- Crews slide this cover off by hand to change a SIM card, then slide it back. It must keep rain out.
- Datum: x right from the slot's closed end, z up from the case's flat top.
- The slot runs from x 0 to 34 and is open at the case's right side. It is 47.4 mm wide at the top. From 0.6 to 1.8 mm down, its sides spread at 45 degrees to 49.8 mm. Its floor is at z -3.6.
- At the open end the side wall is set back to x 33, down to z -5.7. The case's top edge on that side is rounded to 3.5 mm.
- A foam ring, 25 x 38 mm and 2 mm thick, lies on the floor round x 15.5. It should be squeezed by about 0.5 mm, and then pushes up with some 11 N.
- It may stand 1 mm above the top, and should slide with less than 20 N.
- -20 to 55 °C, 100 a year.

The slot's spreading sides can hold the hatch down without a catch. It is 47 mm wide, with 1.2 mm wings under 45 degree flanks. The foam lifts these flanks against the slot's, which takes out the play and supplies the friction that keeps the hatch shut.

It is printed solid in ASA, 2.6 mm thick and 0.5 mm proud. Its underside is then 1.5 mm above the floor, which squeezes the foam by a quarter. The leading lower edge is bevelled by 1.2 mm, so that it rides over the foam and does not push it off.

A skirt 1.8 mm thick covers the slot's open end and reaches down to z -5.5. It is 47 mm wide, so the slot's spreading sides stay open beside it by up to 1.4 mm each; the foam ring stops the rain that enters there. A groove 12 mm long and 1.4 mm deep near that end gives a fingernail its hold and leaves 1.2 mm of material under it.

The part in FreeCAD (millimetres):

```python
"""Hatch. Covers the SIM card and slides out to the right.

x = 0 is the slot's closed end, y = 83.5 its middle; z = 0 is the case's lower rim, 36.5 below its flat top.
"""

import FreeCAD as App
import Part
from FreeCAD import Vector

GAP = 0.2
SHELL_W = 68
SHELL_H = 36.5
SHELL_R = 3.5
STRIP_X1 = 0
RAMP_RIGHT = 30.5
HATCH_Y, HATCH_L, HATCH_PROUD, HATCH_LAP = 83.5, 47, 0.5, 1
HATCH_T, HATCH_SKIRT, HATCH_DROP, DOVETAIL, LAND = 2.6, 1.8, 6, 1.2, 0.6
NOTCH_X, NOTCH_W, NOTCH_L, NOTCH_DEPTH = 30.3, 1.6, 12, 1.4
HATCH_LIFT = 0.15

ACROSS = App.Placement(Vector(0, 0, 0), App.Rotation(Vector(1, 0, 0), 90))  # points are (x, z); it faces the rear
ALONG = App.Placement(Vector(0, 0, 0), App.Rotation(Vector(1, 1, 1), 120))  # points are (y, z); it faces right


def prism(points, plane, start, end):
    """A polygon, drawn out from start to end along the plane's normal."""
    corners = [Vector(u, v, start) for u, v in points]
    face = Part.Face(Part.makePolygon(corners + corners[:1]))
    return face.extrude(Vector(0, 0, end - start)).transformed(plane.toMatrix())


def section(points, y0, y1):
    return prism(points, ACROSS, -y1, -y0)


def slot(x, y, length, width, z0, z1):
    """A round-ended slot, long in y."""
    r, h = width / 2, (length - width) / 2
    a, b = Vector(x + r, y - h, z0), Vector(x + r, y + h, z0)
    c, d = Vector(x - r, y + h, z0), Vector(x - r, y - h, z0)
    wire = Part.Wire([
        Part.LineSegment(a, b).toShape(),
        Part.Arc(b, Vector(x, y + h + r, z0), c).toShape(),
        Part.LineSegment(c, d).toShape(),
        Part.Arc(d, Vector(x, y - h - r, z0), a).toShape(),
    ])
    return Part.Face(wire).extrude(Vector(0, 0, z1 - z0))


def hatch_section(play, bottom, top, lift=0):
    """The hatch's dovetail as (y, z), with z from the case's lower rim."""
    half, neck = HATCH_L / 2 + play, SHELL_H - LAND + lift
    side = [(half + DOVETAIL, bottom), (half + DOVETAIL, neck - DOVETAIL), (half, neck), (half, top)]
    return [(HATCH_Y + y, z) for y, z in side] + [(HATCH_Y - y, z) for y, z in reversed(side)]


left, right, top = STRIP_X1 + GAP, SHELL_W / 2 + HATCH_LAP, SHELL_H + HATCH_PROUD

hatch = section([(left, top - HATCH_T), (right - HATCH_SKIRT, top - HATCH_T), (right - HATCH_SKIRT, top - HATCH_DROP),
                 (right, top - HATCH_DROP), (right, top), (left, top)], HATCH_Y - HATCH_L / 2, HATCH_Y + HATCH_L / 2)
corner = [e for e in hatch.Edges if e.CenterOfMass.distanceToPoint(Vector(right, HATCH_Y, top)) < 0.001]
hatch = hatch.makeFillet(SHELL_R + HATCH_PROUD, corner)

dovetail = prism(hatch_section(0, top - HATCH_T, SHELL_H, HATCH_LIFT), ALONG, left, RAMP_RIGHT)
hatch = hatch.fuse(dovetail).removeSplitter()

hatch = hatch.cut(section([(left, top - HATCH_T), (left + 1.2, top - HATCH_T), (left, top - HATCH_T + 1.2)],
                          HATCH_Y - HATCH_L, HATCH_Y + HATCH_L))  # rides over the foam
hatch = hatch.cut(slot(NOTCH_X, HATCH_Y, NOTCH_L, NOTCH_W, top - NOTCH_DEPTH, top))

result = hatch.removeSplitter()
Part.show(result)
```
